Close the underside and lower flanks of a small sorting-hall robot against dust and knocks, 1,200 a year. From the floor under the robot's middle (x along, y across, z up), plates with undersides at z 17.5 take eight M4 screws at (±105,±138) and (±211,±56); other screw heads hang there, 9.5 mm wide at (64,±164) and (114,±164), 7.6 mm wide at (105,60), (196,±60), (−91,±125), (−151,±45) and (−196,±60), and the upper cover overlaps outside: 470×390 mm, corners R125, inner face 3.2 mm in at z 80, end edges at z 76. Wheels of 84×26 mm turn at x 0, z 42, outer faces at y ±190; casters sweep 80 mm circles at (±170,±112); drives along the wheel axis, up to 60 mm wide, dip to z 17.5; a charging socket, 68×36 mm, R8, screws on 75×37 mm, sits in the −x end at z 42; and a tag reader's lugs rest at (±28,0), z 22.

This is a shallow tub with many openings and two bosses, so I mould it in ABS with 2.5 mm walls. Its floor lies flat against the plates, from z 15 to 17.5. The walls lean out 1° for draft and rise to z 82, which puts them 6 mm behind the cover's end edges with about 0.4 mm of air.

A flat floor would touch the drives at their lowest. I drop it 3.5 mm in a band 76 mm wide, which gives them that much room.

The wheel openings are 92 mm long at axle height, 4 mm clear of the tyre at each end. Their edges lean 3°, so the mould's halves shut on each other there without slides. Only the charging window in the end wall needs one.

The casters get 84 mm holes, and the screw heads 9 or 11 mm ones. Two 8 mm bosses lift the reader's lugs to z 22.

CAD program (build123d, mm):

```python
"""Skirt."""

import functools
import math
from build123d import *

BODY_L, BODY_W, BODY_R = 470, 390, 125
WALL = 2.5
DRAFT = 1
FLOOR_Z, SKIRT_TOP, SKIRT_INSET, SKIRT_EDGE = 15, 82, 4.8, 4
WELL_Y = 161
SKIRT_WELL_L, WELL_DRAFT = 92, 3  # the wheel openings' length at the axle's height, and the lean of their edges
SUMP_W, SUMP_DROP, SUMP_SLOPE = 76, 3.5, 6  # the skirt's floor dips under the swinging drives
SKIRT_SCREWS = [(sx * x, sy * y) for sx in (1, -1) for x, y in ((105, 138), (211, 56)) for sy in (-1, 1)]
TAPPING_BOSS, TAPPING_HOLE, TAPPING_DEEP = 6, 2.3, 8  # bosses for the tag reader's 2.9 mm screws
FUNNEL_Z, FUNNEL_L, FUNNEL_H, FUNNEL_R, FUNNEL_SCREWS = 42, 68, 36, 8, (75, 37)
AXLE_Z = 42
BASE_SPACERS, BATTERY_SPACERS = [(105, 60), (196, -60), (196, 60)], [(x, s * y) for x, y in ((-91, 125), (-151, 45), (-196, 60)) for s in (-1, 1)]
READER_SCREW = 28
CLEAR = {3: 3.4, 4: 4.5, 5: 5.5, 6: 6.6, 10: 10.5}  # clearance holes
DRIVE_Y = 148
ARM_T = 10
SWING_FLANGE = (18, 1)
SWING_PLAY = 0.15
BLOCK_T = 10
BLOCK_FEET = (64, 114)
BLOCK_HEADS = (56, 114)
BLOCK_DOWEL = 80
CASTER_X = 170
CASTER_Y = 112
CASTER_ROOM = 84
LEAN = math.tan(math.radians(DRAFT))
SIDES = (-1, 1)
CASTERS = [(sx * CASTER_X, sy * CASTER_Y) for sx in SIDES for sy in SIDES]
SPACERS = BASE_SPACERS + BATTERY_SPACERS
ARM_OUT = DRIVE_Y + ARM_T
BLOCK_Y = ARM_OUT + SWING_FLANGE[1] + SWING_PLAY  # inner face of each block that the screws with 9.5 mm heads hold
BLOCK_FOOT_SCREWS, BLOCK_HEAD_SCREWS, BLOCK_DOWELS = ([(x, s * (BLOCK_Y + BLOCK_T / 2)) for s in SIDES for x in row] for row in (BLOCK_FEET, BLOCK_HEADS, [BLOCK_DOWEL]))
SUMP_TOP = FLOOR_Z - SUMP_DROP + WALL
READER_SCREWS = [(s * READER_SCREW, 0) for s in SIDES]


def rounded_outline(points, radii=()):
    """A closed outline; radii gives the corners that are rounded, by their number."""
    with BuildSketch() as outline:
        Polygon(*points, align=None)
        for k, radius in dict(radii).items():
            fillet(outline.vertices().sort_by_distance((*points[k], 0))[0], radius)
    return outline.sketch if outline.sketch.face().normal_at().Z > 0 else Sketch([-outline.sketch.face()])


def through(plane, sketch, reach=400):
    """The sketch on that plane, drawn out to both sides."""
    return Solid.extrude((plane.offset(-reach) * sketch).face(), plane.z_dir * 2 * reach)


def turned(points, radii=()):
    """A body of revolution about z, from its half section (radius, z)."""
    with BuildPart() as body:
        revolve(Plane.XZ * rounded_outline(points, radii), Axis.Z)
    return body.part


def run_round(profile, half_x, half_y):
    """A wall's profile (radius, height), run round four corners whose centres lie half_x and half_y out, and filled."""
    box = profile.bounding_box()
    with BuildPart() as body:
        for k, (x, y) in enumerate(((half_x, half_y), (-half_x, half_y), (-half_x, -half_y), (half_x, -half_y))):
            section = (Pos(x, y) * Rot(0, 0, 90 * k) * (Plane.XZ * profile)).face()
            revolve(section, Axis((x, y, 0), (0, 0, 1)), 90)
            extrude(section, amount=2 * (half_x if k % 2 else half_y), dir=Vector(0, -1, 0).rotate(Axis.Z, 90 * k))
        with Locations((0, 0, box.center().Y)):
            Box(2 * half_x, 2 * half_y, box.size.Y)
    return body.part


def tapping_boss():
    """Stands on z = 0."""
    r, hole = TAPPING_BOSS / 2, TAPPING_HOLE / 2
    return turned([(hole - 0.05, 0), (r, 0), (r - 0.15, TAPPING_DEEP), (hole + 0.05, TAPPING_DEEP)])


def skirt_face(half, z):
    """How far out the skirt's wall stands at height z."""
    return half - SKIRT_INSET + (z - FLOOR_Z) * LEAN


@functools.cache
def skirt_body(inset=0.0):
    """The skirt's outer body; with the wall as inset, the room in it."""
    low, top = FLOOR_Z + inset, SKIRT_TOP + inset
    profile = rounded_outline([(0, low), (skirt_face(BODY_R - inset, low), low), (skirt_face(BODY_R - inset, top), top), (0, top)], {1: SKIRT_EDGE - inset})
    half = SUMP_W / 2 - inset * math.tan(math.atan2(SUMP_DROP, SUMP_SLOPE) / 2)
    sump = rounded_outline([(-half, low - SUMP_DROP), (half, low - SUMP_DROP), (half + SUMP_SLOPE, low), (-half - SUMP_SLOPE, low)])
    with BuildPart() as body:
        add(run_round(profile, BODY_L / 2 - BODY_R, BODY_W / 2 - BODY_R))
        add(through(Plane.XZ, sump, WELL_Y + 5))
    return body.part


def funnel_face():
    """The skirt's wall at the middle of the charging funnel: x level, y up, z outward."""
    return Plane((-skirt_face(BODY_L / 2, FUNNEL_Z), 0, FUNNEL_Z), x_dir=(0, -1, 0), z_dir=(-1, 0, -LEAN))


def funnel_openings(reach=10):
    with BuildSketch(funnel_face().offset(-WALL - 0.2)) as holes:
        RectangleRounded(FUNNEL_L + 0.6, FUNNEL_H + 0.6, FUNNEL_R + 0.3)
        with GridLocations(*FUNNEL_SCREWS, 2, 2):
            Circle(1.6)
    return [Solid.extrude(hole, (-reach, 0, 0)) for hole in holes.sketch.faces()]


def wheel_openings(reach=40):
    """Both wheel openings. Their sides and back lean in toward the top, so that the mould's halves shut on each other at that angle."""
    lean = math.tan(math.radians(WELL_DRAFT))
    foot, top = (SKIRT_WELL_L / 2 - (z - AXLE_Z) * lean for z in (0, SKIRT_TOP))
    arch = rounded_outline([(-foot, 0), (foot, 0), (top, SKIRT_TOP), (-top, SKIRT_TOP)])
    with BuildPart() as opening:
        add(Pos(0, WELL_Y) * through(Plane.XZ, arch, reach))
        split(bisect_by=Plane((0, WELL_Y, FLOOR_Z), z_dir=(0, 1, -lean)))
    return [Rot(0, 0, 90 - 90 * s) * opening.part for s in SIDES]


@functools.cache
def make_skirt():
    with BuildPart() as skirt:
        add(skirt_body())
        add(skirt_body(WALL), mode=Mode.SUBTRACT)
        add([*wheel_openings(), *funnel_openings()], mode=Mode.SUBTRACT)
        with BuildSketch(Plane.XY.offset(FLOOR_Z)):
            with Locations(*CASTERS):
                Circle(CASTER_ROOM / 2)
            with Locations(*BLOCK_FOOT_SCREWS):  # room for the chassis' screw heads
                Circle(5.5)
            with Locations(*SPACERS):
                Circle(4.5)
            with Locations(*SKIRT_SCREWS):
                Circle(CLEAR[4] / 2)
        extrude(amount=WALL, mode=Mode.SUBTRACT)
        add([Pos(x, y, SUMP_TOP) * tapping_boss() for x, y in READER_SCREWS])
    return skirt.part


result = make_skirt()
```
